Design the top cover of an indoor robot, 1,500 a year, with an open tray for 3 kg. It continues a cabinet 460 wide and 500 deep with 50 mm corners; from the centre of its foot (x right, y rearward, z up, mm), four posts with M4 studs end at (±208, −125, 93) and (±160, 185, 93), and a screen carrier takes M4 screws from below at (±130, −236.5, 56) and (±130, −57, 116). The screen's frame, 250 x 156, has its front centred at (0, −152, 100), rising rearward at 21.5 degrees, with 228 x 133 mm glass that stands 4 mm proud of it and a seal that is 2 mm thick when squeezed. Two 52 mm speakers sit beside it at x = ±163, centred 33 mm down the slope from the screen's middle. A 16 mm stop button goes on top at (0, 48), and staff wipe the cover with disinfectant.

One ABS moulding with a 3 mm wall gives a cover without joints to clean. Everything follows a straight vertical pull: the outer walls lean 0.6 degrees, the tray's sides 10, and the window and the 188 speaker holes are cut vertically through the slope. Only the 16.2 mm button hole is drilled afterwards.

The front slopes at the screen's 21.5 degrees, 5 mm above its frame: the wall plus the squeezed seal. The window is 230 x 137 mm, which leaves about 1 mm at the glass's sides and 2 mm at its lower edge. At the upper edge the vertical cut leans toward the glass, and a window 136 mm long, centred on the glass, would leave only 0.4 mm at the wall's underside, too little for the tolerances of the moulding and the screen carrier. That edge therefore lies 1 mm further rearward, which leaves 1.5 mm.

Behind the stop button lies the tray, 390 x 154 mm at the top and 40 mm deep, with round corners that wipe out easily.

Eight vertical bosses reach down to the posts and the screen carrier. Each takes a heat-set M4 insert, because threads cut in ABS would wear when the head is opened for service. Their holes are 5.6 mm wide, which common M4 inserts need; 5 mm would be 0.6 mm too tight. The mould's pins must be made to the chosen insert's size. Bosses 9 mm wide would leave a wall of only 1.7 mm, and such inserts need about 2 mm, so the bosses are 10 mm wide, which leaves 2.2 mm. No screw shows outside.

The model, in FreeCAD:

```python
"""Head shell; z is measured from the floor, 946.2 mm below the cover's foot."""

from math import cos, radians, sin, tan
import FreeCAD as App
import Part
from FreeCAD import Vector

WIDTH, DEPTH, CORNER, SEAM = 460, 500, 50, 0.2
REAR = DEPTH / 2
WALL = 3
DRAFT, DEEP_DRAFT = 1, 0.6  # the covers' walls lean a little
PANEL_HOLE = 16.2
MID = 586
LEVEL = 351
DECK = 5
CABINET = 720
DECKS = [MID - LEVEL, MID, MID + LEVEL]
HEAD_FOOT = MID + CABINET / 2 + SEAM
HEAD_TOP, BROW, SLOPE, KNEE, HEAD_EDGE = 1094, 1013, 21.5, 150, 6
TRAY_W, TRAY_Y, TRAY_R, TRAY_DRAFT, TRAY_RIM = 390, (68, 222), 30, 10, 5
TRAY_DEPTH, TRAY_FOOT = 40, 10
WINDOW, WINDOW_Y, WINDOW_R = (230, 136), -154, 2
FACE = App.Placement(Vector(0, WINDOW_Y, BROW + (REAR + WINDOW_Y) * tan(radians(SLOPE))), App.Rotation(Vector(1, 0, 0), SLOPE))
SPEAKER, GRILLE_HOLE, GRILLE_PITCH, GRILLE_COLUMNS, GRILLE_ROWS = (163, -33), 1.8, (8.5, 5.8), 9, 11
STOP = (0, 48)
SCREEN = (250, 156, 15)
SQUEEZED = 2
SCREEN_BACK = WALL + SQUEEZED + SCREEN[2]
BRACKET_HALF = 82
BRACKET_SCREW = (130, 13.5)
BRACKET_FOLDS = [FACE.multVec(Vector(0, s * BRACKET_HALF, -SCREEN_BACK)) for s in (-1, 1)]
BRACKET_SCREWS = [Vector(t * BRACKET_SCREW[0], fold.y + s * BRACKET_SCREW[1], fold.z) for s, fold in zip((-1, 1), BRACKET_FOLDS) for t in (-1, 1)]
HEAD_POST, HEAD_POSTS = 100, [(s * x, y) for x, y in ((208, -125), (160, 185)) for s in (1, -1)]
HEAD_BOSSES = BRACKET_SCREWS + [Vector(x, y, DECKS[2] + DECK / 2 + HEAD_POST) for x, y in HEAD_POSTS]
INSERT, INSERT_L, INSERT_BOSS, HEAD_BOSS = 5.6, 6, 10, 26  # for M4 heat-set inserts, which need a wall of about 2 mm
SKIRT = 31
SIDES = (1, -1)


def rounded(x0, x1, y0, y1, z, radius):
    """The outline of a rectangle with round corners."""
    up = Vector(0, 0, 1)
    r = radius
    return Part.Wire([
        Part.makeLine(Vector(x0 + r, y0, z), Vector(x1 - r, y0, z)),
        Part.makeCircle(r, Vector(x1 - r, y0 + r, z), up, 270, 360),
        Part.makeLine(Vector(x1, y0 + r, z), Vector(x1, y1 - r, z)),
        Part.makeCircle(r, Vector(x1 - r, y1 - r, z), up, 0, 90),
        Part.makeLine(Vector(x1 - r, y1, z), Vector(x0 + r, y1, z)),
        Part.makeCircle(r, Vector(x0 + r, y1 - r, z), up, 90, 180),
        Part.makeLine(Vector(x0, y1 - r, z), Vector(x0, y0 + r, z)),
        Part.makeCircle(r, Vector(x0 + r, y0 + r, z), up, 180, 270),
    ])


def plan(inset, z):
    x, y = WIDTH / 2 - inset, DEPTH / 2 - inset
    return rounded(-x, x, -y, y, z, CORNER - inset)


def block(x0, x1, y0, y1, z, depth, draft, radius):
    """A rectangle at z that narrows by the draft along its depth, which is negative downward."""
    lean = abs(depth) * tan(radians(draft))
    return Part.makeLoft([
        rounded(x0, x1, y0, y1, z, radius),
        rounded(x0 + lean, x1 - lean, y0 + lean, y1 - lean, z + depth, radius - lean),
    ], True, True)


def head_body(inset):
    rise = HEAD_TOP - HEAD_FOOT
    brow = BROW - inset / cos(radians(SLOPE))
    top = HEAD_TOP - inset
    knee = (top - brow) / tan(radians(SLOPE)) - REAR
    radius = KNEE - inset
    bend = radius * tan(radians(SLOPE / 2))  # from the knee to the ends of its arc
    arc_start = Vector(-WIDTH, knee + bend, top)
    arc_middle = Vector(-WIDTH, knee + bend - radius * sin(radians(SLOPE / 2)), top - radius + radius * cos(radians(SLOPE / 2)))
    arc_end = Vector(-WIDTH, knee - bend * cos(radians(SLOPE)), top - bend * sin(radians(SLOPE)))
    outline = Part.makePolygon([
        arc_end,
        Vector(-WIDTH, -REAR, brow),
        Vector(-WIDTH, -REAR, SKIRT),
        Vector(-WIDTH, DEPTH, SKIRT),
        Vector(-WIDTH, DEPTH, top),
        arc_start,
    ])
    arc = Part.Arc(arc_start, arc_middle, arc_end).toShape()
    side = Part.Face(Part.Wire(outline.Edges + [arc])).extrude(Vector(2 * WIDTH, 0, 0))
    head = Part.makeLoft([
        plan(inset, HEAD_FOOT),
        plan(inset + rise * tan(radians(DEEP_DRAFT)), HEAD_TOP),
    ], True, True).common(side)

    # the roof's outline, without the two lines across it at the knee
    roof = [
        e for e in head.Edges
        if all(v.Z > HEAD_FOOT + 1 for v in e.Vertexes)
        and (abs(e.CenterOfMass.x) > 1 or abs(e.CenterOfMass.y) > 200)
    ]
    head = head.makeFillet(HEAD_EDGE - inset, roof)

    tray = block(-TRAY_W / 2 - inset, TRAY_W / 2 + inset, TRAY_Y[0] - inset, TRAY_Y[1] + inset, HEAD_TOP, -(TRAY_DEPTH + inset), TRAY_DRAFT, TRAY_R + inset)
    floor = Vector(0, sum(TRAY_Y) / 2, HEAD_TOP - TRAY_DEPTH - inset)
    head = head.cut(tray)
    tray_floor = min(head.Faces, key=lambda f: f.CenterOfMass.distanceToPoint(floor))
    head = head.makeFillet(TRAY_FOOT + inset, tray_floor.Edges)

    top_face = max(head.Faces, key=lambda f: f.CenterOfMass.z)
    rim = min(top_face.Wires, key=lambda w: w.BoundBox.XLength).Edges
    return head.makeFillet(TRAY_RIM - inset, rim)


def grille():
    """Both speaker grilles on the sloped face, in staggered rows."""
    rows = [(j - (GRILLE_ROWS - 1) / 2, GRILLE_COLUMNS - j % 2) for j in range(GRILLE_ROWS)]
    return [Vector(s * SPEAKER[0] + (i - (n - 1) / 2) * GRILLE_PITCH[0], SPEAKER[1] + j * GRILLE_PITCH[1], 0) for s in SIDES for j, n in rows for i in range(n)]


def insert_boss():
    lean = tan(radians(DRAFT))
    bore = INSERT / 2 - 0.2
    points = [
        (INSERT / 2, 0),
        (INSERT_BOSS / 2, 0),
        (INSERT_BOSS / 2 + HEAD_BOSS * lean, HEAD_BOSS),
        (bore - HEAD_BOSS * lean, HEAD_BOSS),
        (bore - (INSERT_L + 1) * lean, INSERT_L + 1),
        (INSERT / 2, INSERT_L + 1),
    ]
    profile = Part.makePolygon([Vector(x, 0, z) for x, z in points + points[:1]])
    return Part.Face(profile).revolve(Vector(0, 0, 0), Vector(0, 0, 1), 360)


drilled = True

room = head_body(WALL)
stub = insert_boss()
for place in HEAD_BOSSES:
    room = room.cut(stub.translated(place))

reach = WINDOW[1] / 2 * cos(radians(SLOPE))
# the upper edge lies 1 mm further rearward, because the vertical cut leans toward the glass there
window = block(-WINDOW[0] / 2 - 0.5, WINDOW[0] / 2 + 0.5, WINDOW_Y - reach - 0.2, WINDOW_Y + reach + 1.7, BROW, HEAD_TOP - BROW, DEEP_DRAFT, WINDOW_R)
holes = [
    Part.makeCylinder(GRILLE_HOLE / 2, 4 * WALL, FACE.multVec(p) - Vector(0, 0, 2 * WALL))
    for p in grille()
]
head = head_body(0).cut(room).cut(window).cut(holes)
if drilled:
    head = head.cut(Part.makeCylinder(PANEL_HOLE / 2, WALL + 1, Vector(*STOP, HEAD_TOP - WALL - 1)))

result = head.removeSplitter()
Part.show(result)
```
